Behind a humanoid's elbow, the back of a motor and its plugs stand out of an aluminium ring. They need a cover against knocks and fingers, which a lab can take off to reach the plugs.

z = 0 is the ring's rear face, on the motor's axis.
- Ring: 64 mm outside, with two M3 threads at x = ±28.5, y = 0, 5 mm deep.
- Motor housing: 51 mm across, standing out 3.3 mm. The electronics behind it are 50.4 mm across.
- Plugs and the tied cable reach about z = 32.
- A cable about 3 mm thick leaves toward -y, and should stay plugged when the cover comes off.
- Indoors, visible, no load but knocks; 200 a year.

This is a round cup, printed in PA12 powder and painted, since 200 a year don't pay for a mould.

Its outside is 63 mm, just within the ring. The bore is 51.8 mm, which slips over the motor housing with 0.4 mm all round. The wall between them comes out at 5.6 mm, and the screws need it: their 57 mm circle runs through its middle. The 6.2 mm head wells are wider than the wall, so two 9.5 mm bosses bulge 1.75 mm outside it. Inside, each well breaks 0.5 mm into the bore and leaves a slit 3.2 mm wide, too narrow for a finger. Each screw clamps a 3 mm floor.

The cup is 36 mm high with a 2 mm roof. That leaves 34 mm inside for cables that reach about 32. An 8 mm radius rounds the outer edge where it would be knocked. The notch for the cable is 8 mm wide and open at the rim, so the cap lifts off over the plugged cable. It is 32 mm high, so at 14 mm wide it would let a 12 mm finger in past the cable to the plugs. 8 mm keeps the finger out and still lets the 3 mm cable through.

CAD program (CadQuery, mm):

```python
"""Elbow cap. Here z counts from the front of the elbow's drive: the ring's rear face is at z = 59.5."""

import cadquery as cq

CLEARANCE = {2: 2.4, 2.5: 2.9, 3: 3.4, 4: 4.5, 5: 5.5, 6: 6.6}

# frame size 14
body = 51
flange = 63
mount = (3, 4, 57)  # flange to the fixed link: screw, count, pitch diameter

ELBOW_X = -41.5
ELBOW_RING = 18
POST_FLOOR = 3

start = ELBOW_RING - ELBOW_X
end = 54 - ELBOW_X

r = flange / 2
bore_r = body / 2 + 0.4
cap_screws = [(mount[2] / 2, 0), (-mount[2] / 2, 0)]

cap = (
    cq.Workplane("XY", origin=(0, 0, start))
    .circle(r)
    .extrude(end - start)
    .faces(">Z")
    .edges()
    .fillet(8)
)

posts = (
    cq.Workplane("XY", origin=(0, 0, start))
    .pushPoints(cap_screws)
    .circle(9.5 / 2)
    .extrude(end - start - 8)
)
cap = cap.union(posts)

cavity = (
    cq.Workplane("XZ")
    .polyline([
        (0, start),
        (bore_r, start),
        (bore_r, end - 2 - 3),
        (bore_r - 3, end - 2),
        (0, end - 2),
    ])
    .close()
    .revolve(360, (0, 0, 0), (0, 1, 0))
)
cap = cap.cut(cavity)

screw_holes = (
    cq.Workplane("XY", origin=(0, 0, start))
    .pushPoints(cap_screws)
    .circle(CLEARANCE[3] / 2)
    .extrude(POST_FLOOR)
)
head_holes = (
    cq.Workplane("XY", origin=(0, 0, start + POST_FLOOR))
    .pushPoints(cap_screws)
    .circle(6.2 / 2)
    .extrude(end)
)
cap = cap.cut(screw_holes).cut(head_holes)

# passes the cable, but no finger
slot = cq.Workplane("XY", origin=(-4, -r - 1, start)).box(
    8, r + 1, end - 4 - start, centered=False
)
cap = cap.cut(slot)

result = cap
```
